- One screw holds a removable chuck down on its spindle and passes vacuum, 85 kPa below atmosphere, from the spindle into the chuck. A pin takes the torque.
- Datum: the chuck's face, on the axis. A flat plate lies on it, so nothing may stand above it.
- Chuck: 6 mm bore with a 90° countersink 9.5 mm wide. Four 3 mm channels meet the bore 6 mm down, at right angles to each other.
- Spindle: its top is 11.5 mm down, with an M5 thread 7 deep and an open bore below.
- The chuck stands on a shoulder 23.4 mm across, 24 mm down. An off-centre plate pulls sideways with 58 N, about 3.5 mm above the face.
- Every bore in the screw must be at least 1.5 mm wide.
- Users undo it daily for cleaning, with a screwdriver. It is wet with 2.38% TMAH and water.
- Yearly need: 150.

Fastener and vacuum passage share the axis, so I make a hollow M5 countersunk screw. A 2 mm bore runs through it, and a 2 mm cross hole 6 mm below the chuck's face opens at the channels.

Where the screw stops turning doesn't matter. The 5 mm shank leaves a 0.5 mm ring of space in the 6 mm bore, and that ring feeds all four channels.

To keep the chuck from tipping, the screw must hold 58 × 27.5 / 11.7 = 136 N. The weakest section, at the cross hole, has 9.9 mm², so the stress is only 14 MPa.

The head ends 0.2 mm under the face, clear of the plate. It has two crossed slots, 1.19 mm wide, for the screwdriver. The tip reaches 5.5 mm into the spindle, short of the thread's end. It is turned from 316, which stands the developer, and passivated.

The model, in FreeCAD:

```python
"""Chuck screw."""

import FreeCAD as App
import Part
from FreeCAD import Vector

CHANNEL_DROP = 6
CHUCK_SCREW_L = 17
CHUCK_SCREW_HEAD = 9.5
CHUCK_SCREW_BORE = 2
CHUCK_SCREW_SLOT = (1.19, 1.4)

head = CHUCK_SCREW_HEAD
neck_z = (5 - head) / 2
tip_z = 0.5 - CHUCK_SCREW_L

tip = Part.makeCone(4 / 2, 5 / 2, 0.5, Vector(0, 0, -CHUCK_SCREW_L))
shank = Part.makeCylinder(5 / 2, neck_z - tip_z, Vector(0, 0, tip_z))  # M5
countersunk = Part.makeCone(5 / 2, (head - 0.4) / 2, -0.2 - neck_z, Vector(0, 0, neck_z))
screw = shank.multiFuse([tip, countersunk])

bore = Part.makeCylinder(CHUCK_SCREW_BORE / 2, CHUCK_SCREW_L + 2, Vector(0, 0, -CHUCK_SCREW_L - 1))
screw = screw.cut(bore)
channel = Part.makeCylinder(CHUCK_SCREW_BORE / 2, head, Vector(-head / 2, 0, -CHANNEL_DROP), Vector(1, 0, 0))
screw = screw.cut(channel)

width, depth = CHUCK_SCREW_SLOT
for slot in (
    Part.makeBox(head, width, depth, Vector(-head / 2, -width / 2, -depth)),
    Part.makeBox(width, head, depth, Vector(-width / 2, -head / 2, -depth)),
):
    screw = screw.cut(slot)

result = screw.removeSplitter()
Part.show(result)
```
